- Closes the back of a car charger's wet socket and holds its five contacts against the plug's push, 100 N in all.
- Datum: the socket's rear face, on its axis; z toward the plug, y up, mm.
- Socket: 56.3 across, with a flat at y 21. Four bosses for 2.9 screws end at z -1.7, at (±20.3, ±14.2).
- A 2.5 thick sponge seal lies on the rear face, with holes round the contacts.
- Power and earth contacts at (0, 0), (±16, 0): collars 9.8 across in 10 mm holes, barrels 6, ending at z -12.
- Signal contacts at (±8, 11.2): collars 6.6 in 6.8 mm holes, barrels 3.2, ending at z -7.
- All collars' backs lie at z 2. O-rings 6×1 and 3×1 seal the barrels.
- The assembled socket passes through a 57.5 hole.
- 230 V, -30 to +65 °C; 20,000 a year.

If the contacts leaned on the sponge, each plug would push them back. Five rigid sleeves therefore pass through the seal and meet the collars at z 2. A 100 N push goes through them and a 2.5 mm plate into four screws, 25 N each on average. Glass-filled, flame-retardant polyamide is stiff enough for that and insulates the mains; moulding makes plate and sleeves in one piece.

- **Seal:** the plate stops on the bosses, so the sponge is squeezed from 2.5 to 1.7 mm, or 32%, however hard the screws are driven.
- **O-rings:** their seats are 7.5 and 4.7 mm across, which squeezes the 1 mm cord to 0.75 mm. A 20° lead-in, 0.8 mm deep, opens to 8.1 mm for the larger ring's 8 mm, so its edge doesn't shave the rubber. The small seats follow the same rule.
- **Insulation:** rear sleeves cover the barrels to their ends.
- **Outline:** it follows the socket's back, 56.4 mm across, and so passes through the 57.5 mm hole.

CAD program (FreeCAD, mm):

```python
"""Contact retainer. Its sleeves stop the collars against the plug's push; in each, an O-ring seals the barrel.

The origin lies on the socket's axis, 13 mm in front of its rear face: the brief's z 0 is z -13 here.
"""

from math import cos, radians, sin, tan

import FreeCAD as App
import Part
from FreeCAD import Vector

O_RING_FITTED = 0.75
SEAL_FITTED = 1.7
WELL_FLAT = 18.9
POLES = {"PE": (0, 0), "L": (-16, 0), "N": (16, 0), "CP": (-8, 11.2), "PP": (8, 11.2)}
POWER = dict(collar=9.8, barrel=6, tail=-25)
SIGNAL = dict(collar=6.6, barrel=3.2, tail=-20)
CONTACTS = {"L": POWER, "N": POWER, "PE": POWER, "CP": SIGNAL, "PP": SIGNAL}
SOCKET_WALL = 2.5
COLLAR_BACK = -11
SOCKET_BACK = -13
SOCKET_R = 28.5
RETAINER_SCREWS = [(i * 20.3, j * 14.2) for i in (-1, 1) for j in (-1, 1)]
RETAINER_TOP = SOCKET_BACK - SEAL_FITTED
RING_LEAD, RING_LEAD_ANGLE, RING_LEAD_R = 0.8, 20, 0.2  # lead-in for the contacts' O-rings to ISO 3601-2


def post(spot, d, root, tip, draft):
    """Round post along z, d across at the tip and wider toward the root."""
    h = abs(tip - root)
    return Part.makeCone(d / 2 + h * tan(radians(draft)), d / 2, h, Vector(*spot, root), Vector(0, 0, tip - root))


def flatted(r, flat, root, tip, draft):
    """A round plate with a flat toward +y, narrowing from root down to tip by the draft."""
    h = root - tip
    lean = h * tan(radians(draft))
    disc = Part.makeCone(r, r - lean, h, Vector(0, 0, root), Vector(0, 0, -1))
    x = r + 1
    side = Part.makePolygon([
        Vector(-x, -x, root),
        Vector(-x, flat, root),
        Vector(-x, flat - lean, tip),
        Vector(-x, -x, tip),
        Vector(-x, -x, root),
    ])
    return disc.common(Part.Face(side).extrude(Vector(2 * x, 0, 0)))


def lead_arc(x, z, start, end):
    """Rounding of the lead-in about (x, z), its angles measured from -x toward +z."""
    points = [
        Vector(x - RING_LEAD_R * cos(radians(a)), 0, z + RING_LEAD_R * sin(radians(a)))
        for a in (start, (start + end) / 2, end)
    ]
    return Part.Arc(*points)


def ring_seat(r):
    """The room for a contact's O-ring: its mouth is wider than the free ring, and both edges of the lead-in are round."""
    mouth, land = r + RING_LEAD * tan(radians(RING_LEAD_ANGLE)), COLLAR_BACK - RING_LEAD
    floor = land - 2 * O_RING_FITTED
    inner = lead_arc(r + RING_LEAD_R, land - RING_LEAD_R * tan(radians(RING_LEAD_ANGLE / 2)), 0, RING_LEAD_ANGLE)
    outer = lead_arc(
        mouth + RING_LEAD_R * tan(radians((90 - RING_LEAD_ANGLE) / 2)), COLLAR_BACK - RING_LEAD_R, RING_LEAD_ANGLE, 90
    )
    rest = Part.makePolygon([
        outer.EndPoint,
        Vector(0, 0, COLLAR_BACK),
        Vector(0, 0, floor),
        Vector(r, 0, floor),
        inner.StartPoint,
    ])
    lead = Part.makeLine(inner.EndPoint, outer.StartPoint)
    profile = Part.Wire([inner.toShape(), lead, outer.toShape()] + rest.Edges)
    return Part.Face(profile).revolve(Vector(0, 0, 0), Vector(0, 0, 1), 360)


back = RETAINER_TOP - SOCKET_WALL
plate = flatted(SOCKET_R - 0.3, WELL_FLAT + SOCKET_WALL - 0.3, RETAINER_TOP, back, 1)
posts, bores = [], []
for pole, size in CONTACTS.items():
    spot = POLES[pole]
    posts.append(post(spot, size["collar"], RETAINER_TOP, COLLAR_BACK, 1))
    posts.append(post(spot, size["barrel"] + 3.6, back, size["tail"], 1))
    for end in (size["tail"], COLLAR_BACK):
        bores.append(post(spot, size["barrel"] + 0.4, end, RETAINER_TOP, 0.5))
    bores.append(ring_seat(size["barrel"] / 2 + O_RING_FITTED).translated(Vector(*spot, 0)))
for x, y in RETAINER_SCREWS:
    bores.append(Part.makeCylinder(3.2 / 2, SOCKET_WALL, Vector(x, y, back)))

retainer = plate.multiFuse(posts).removeSplitter()
for tool in bores:
    retainer = retainer.cut(tool)

result = retainer.removeSplitter()
Part.show(result)
```
